Design a grip that turns in the operator's hand while he winds a valve's handwheel.

It revolves on a steel axle of Ø10. Counting from the top of the wheel's boss (Ø24), on which the grip stands, the axle's head begins at 47.5 mm. The head is Ø14 and 4 mm high, and the palm should not feel it.

Normal use means about 45 N sideways and some 20 turns for each movement of the valve. A rough user may reach 300 N. The wheel can get warm when the equipment is baked.

We need 600 a year and the piece must be cheap. Above the wheel there is plenty of room.

I mould the grip in phenolic, which stays hard when warm and is cool to the touch.

It is 54 mm long and widens from Ø15.5 at the foot to Ø21, then gently to Ø22 at the free end. The slim foot stays inside the boss, and the wide end keeps the hand from slipping off. The outside only widens up to the 2 mm rounding at the free end, so it draws out of a simple two-part mould.

A Ø10.3 bore runs on the axle with 0.3 mm of play, and 2.6 mm of wall remains at the foot. It is drilled, because a moulded hole of that length would need taper.

The seat for the axle's head is at 47 mm, which leaves 0.5 mm of end play. The recess above it starts at Ø15 and is 7 mm deep, so the head ends 2.5 mm below the palm.

CAD program (build123d, mm):

```python
"""Handle."""

from build123d import *

GRIP_D, GRIP_WAIST, GRIP_FOOT = 22, 21, 15.5
GRIP_L, GRIP_TAPER, GRIP_EDGE = 54, 23, 2
GRIP_BORE, GRIP_SINK, GRIP_SEAT = 10.3, 15, 47
UP, DOWN = (Align.CENTER, Align.CENTER, Align.MIN), (Align.CENTER, Align.CENTER, Align.MAX)


def rims(p, *circles):
    """The round edges given as (diameter, height)."""
    return [e for e in p.edges().filter_by(GeomType.CIRCLE) for d, z in circles
            if abs(e.radius - d / 2) < 0.001 and abs(e.arc_center.Z - z) < 0.001]


with BuildPart() as p:
    Cone(GRIP_FOOT / 2, GRIP_WAIST / 2, GRIP_TAPER, align=UP)
    with Locations((0, 0, GRIP_TAPER)):
        Cone(GRIP_WAIST / 2, GRIP_D / 2, GRIP_L - GRIP_TAPER, align=UP)
    fillet(rims(p, (GRIP_D, GRIP_L)), GRIP_EDGE)
    with Locations((0, 0, GRIP_L)):
        Cone(GRIP_SINK / 2, GRIP_SINK / 2 + 0.2, GRIP_L - GRIP_SEAT, align=DOWN, mode=Mode.SUBTRACT)
        Hole(GRIP_BORE / 2)

result = p.part
```
